This is the top platform of a small tracked teaching robot. It carries the electronics, the battery and whatever a teacher bolts on. 1,000 a year, used indoors.

Datum: middle of the top face, X forward, Y left, mm.
- It rests on two flanges, X -50 to 40, |Y| 17.5 to 35.5, with M3 screws at (-11, ±22.5), (0, ±28.5) and (11, ±22.5).
- Four M3 posts for a circuit board stand at (-16, ±46.5) and (41, ±46.5).
- A battery of 65 x 93 is taped down, centred at X -54.5.
- Two ribbon cables pass down at (-8.5, 0). Their plugs measure 14 x 4.2 and go through first. The cables must not chafe.
- Accessories, 0.2 kg, go ahead of X 45 on M3 and M4 screws.
- The robot may be lifted by the front edge: 44 N.
- Tracks run 10.5 below the top face where |Y| exceeds 46. They reach forward to X 83, and the left one to X 91 when fully tightened.
- Stay within X -95 to 125 and |Y| 88.

The lift by the front edge sets the thickness. My front edge ends at X 109, so 44 N acts 98 mm ahead of the front pair of flange screws, where the sheet is held down. In 1.5 mm sheet, 126 wide less those two holes, that averages 96 MPa, with more close round the screws; 5052-H32 yields at about 190. In 1 mm it would be 217 MPa, and the deck would stay bent.

The sheet is laser-cut and folded once. The fold turns the nose down by 43 degrees, stiffens the front edge across its width and gives accessories a second face. Its inside radius is 2 mm. Two slots run through the fold, and 88 mm of bend remains.

Screws and posts get 3.4 mm holes. Spare holes of 3.2 and 4.2 mm, in the flat and the nose, take M3 and M4 accessories. A plug of 14 x 4.2 is 14.6 across its diagonal, so it needs a grommet with a 15 mm bore, which sits in a 20 mm hole. The tail stays flat under the battery's tape, with four narrow slots near the edges.

The model, in CadQuery:

```python
"""Deck. Its top face is Z = 0. The first row of nose slots runs through the fold."""

import math
import cadquery as cq

M3_CLEAR = 3.4
SPARE_HOLE, LARGE_HOLE = 3.2, 4.2
DECK_T = 1.5
DECK_L = 168
DECK_W = 126
DECK_CORNER_R = 1.5
NOSE_ANGLE, NOSE_BEND_R = 43, 2
NOSE_L, NOSE_TIP_W, NOSE_SHOULDER, NOSE_SHOULDER_W = 34.5, 74, 22.5, 110
NOSE_NOTCH_W, NOSE_NOTCH_L = 27, 6.5
NOSE_SLOT_AT, NOSE_SLOT_Y, NOSE_SLOT_L, NOSE_SLOT_W = 9.5, 26.5, 19, 4
FOLD_SLOT_LIP, FOLD_SLOT_R = 0.9, 0.8  # how far the slots in the fold reach into the flat on either side
NOSE_HOLES = ((22, NOSE_SLOT_Y, LARGE_HOLE), (17, 6.3, SPARE_HOLE))  # down the nose, each side of the middle, diameter
POST_XS = (-16, 41)
POST_Y = 46.5
EDGE_HOLE_Y, EDGE_HOLE_XS = 54.5, (-76, -26, 37, 61)
POST_ROW_XS = (6, 13.5, 23, 74)  # spare holes in line with the posts
DECK_SCREW_PATTERN = ((-11, 22.5), (0, 28.5), (11, 22.5))  # into each side plate's flange
DECK_HOLES = {SPARE_HOLE: ((77, 23.5), (77, 0), (68.5, 8.5), (60, 0), (60.5, 14.5), (53, 14), (31, 14.5), (3, 15)),
              LARGE_HOLE: ((23, 14), (20.5, 8))}  # x, each side of the middle
TAIL_SLOT_XS, TAIL_SLOT_Y, TAIL_SLOT_L, TAIL_SLOT_W = (-63.5, -34), 45.5, 23, 3.2
CABLE_HOLE_X = -8.5  # both motor ribbons pass here
RUBBER_GROMMET_HOLE = 20  # hole in the panel


def mirrored(places):
    """Each (x, y) and its twin on the other side of the middle."""
    return sorted({(x, side * y) for x, y in places for side in (1, -1)})


def deck_holes():
    """(x, y, diameter) of the round holes in the flat of the deck."""
    rows = [*((x, y, d) for d, places in DECK_HOLES.items() for x, y in places),
            *((x, EDGE_HOLE_Y, SPARE_HOLE) for x in EDGE_HOLE_XS), *((x, POST_Y, SPARE_HOLE) for x in POST_ROW_XS),
            *((x, POST_Y, M3_CLEAR) for x in POST_XS), *((x, y, M3_CLEAR) for x, y in DECK_SCREW_PATTERN)]
    return [(x, y, d) for x0, y0, d in rows for x, y in mirrored([(x0, y0)])]


NOSE_SETBACK = (NOSE_BEND_R + DECK_T) * math.tan(math.radians(NOSE_ANGLE / 2))  # from the fold's sharp corner to where its radius ends


def nose_outline():
    """The nose from the end of the bend: (down the nose from the fold, across)."""
    half = [(NOSE_SETBACK, DECK_W / 2), (NOSE_SHOULDER, NOSE_SHOULDER_W / 2), (NOSE_L, NOSE_TIP_W / 2), (NOSE_L, NOSE_NOTCH_W / 2), (NOSE_L - NOSE_NOTCH_L, NOSE_NOTCH_W / 2)]
    return [(s, -y) for s, y in half] + half[::-1]


def slots(x, length, width, corner_r):
    """Cutters for the pair of rounded slots across the deck at x."""
    return (
        cq.Workplane("XY")
        .pushPoints(mirrored([(x, NOSE_SLOT_Y)]))
        .rect(width, length)
        .extrude(-DECK_T)
        .edges("|Z")
        .fillet(corner_r)
    )


fold = DECK_L / 2
nose = cq.Plane(
    origin=(fold, 0, 0),
    xDir=(math.cos(math.radians(NOSE_ANGLE)), 0, -math.sin(math.radians(NOSE_ANGLE))),
    normal=(math.sin(math.radians(NOSE_ANGLE)), 0, math.cos(math.radians(NOSE_ANGLE))),
)

# the flat
flat = (
    cq.Workplane("XY")
    .moveTo(-NOSE_SETBACK / 2, 0)
    .rect(DECK_L - NOSE_SETBACK, DECK_W)
    .extrude(-DECK_T)
    .edges("|Z and <X")
    .fillet(DECK_CORNER_R)
)
for x, y, d in deck_holes():
    flat = flat.moveTo(x, y).circle(d / 2)
flat = (
    flat.pushPoints(mirrored([(x, TAIL_SLOT_Y) for x in TAIL_SLOT_XS]))
    .slot2D(TAIL_SLOT_L, TAIL_SLOT_W)
    .moveTo(CABLE_HOLE_X, 0)
    .circle(RUBBER_GROMMET_HOLE / 2)
    .cutBlind(-DECK_T)
    .cut(slots(fold - NOSE_SETBACK, NOSE_SLOT_L, 2 * FOLD_SLOT_LIP, FOLD_SLOT_R))
)

# the bend, with the slots through it
bend_start = cq.Workplane("YZ", origin=(fold - NOSE_SETBACK, 0, 0))
bend_axis = ((0, -DECK_T - NOSE_BEND_R), (1, -DECK_T - NOSE_BEND_R))
bend = bend_start.moveTo(0, -DECK_T / 2).rect(DECK_W, DECK_T).revolve(NOSE_ANGLE, *bend_axis)
for y in (NOSE_SLOT_Y, -NOSE_SLOT_Y):
    bend = bend.cut(
        cq.Workplane("YZ", origin=(fold - NOSE_SETBACK, 0, 0))
        .moveTo(y, -DECK_T / 2)
        .rect(NOSE_SLOT_L, 2 * DECK_T)
        .revolve(NOSE_ANGLE, *bend_axis)
    )

# the nose, drawn flat and then tilted into place
lip = (
    cq.Workplane("XY")
    .polyline(nose_outline())
    .close()
    .extrude(-DECK_T)
    .edges("|Z and (not <X)")
    .fillet(DECK_CORNER_R)
)
for s, y, d in NOSE_HOLES:
    lip = lip.pushPoints(mirrored([(s, y)])).circle(d / 2)
lip = (
    lip.cutBlind(-DECK_T)
    .cut(slots(NOSE_SLOT_AT, NOSE_SLOT_L, NOSE_SLOT_W, DECK_CORNER_R))
    .cut(slots(NOSE_SETBACK, NOSE_SLOT_L, 2 * FOLD_SLOT_LIP, FOLD_SLOT_R))
)

result = flat.union(bend).union(cq.Workplane(obj=lip.val().moved(nose.location)))
```
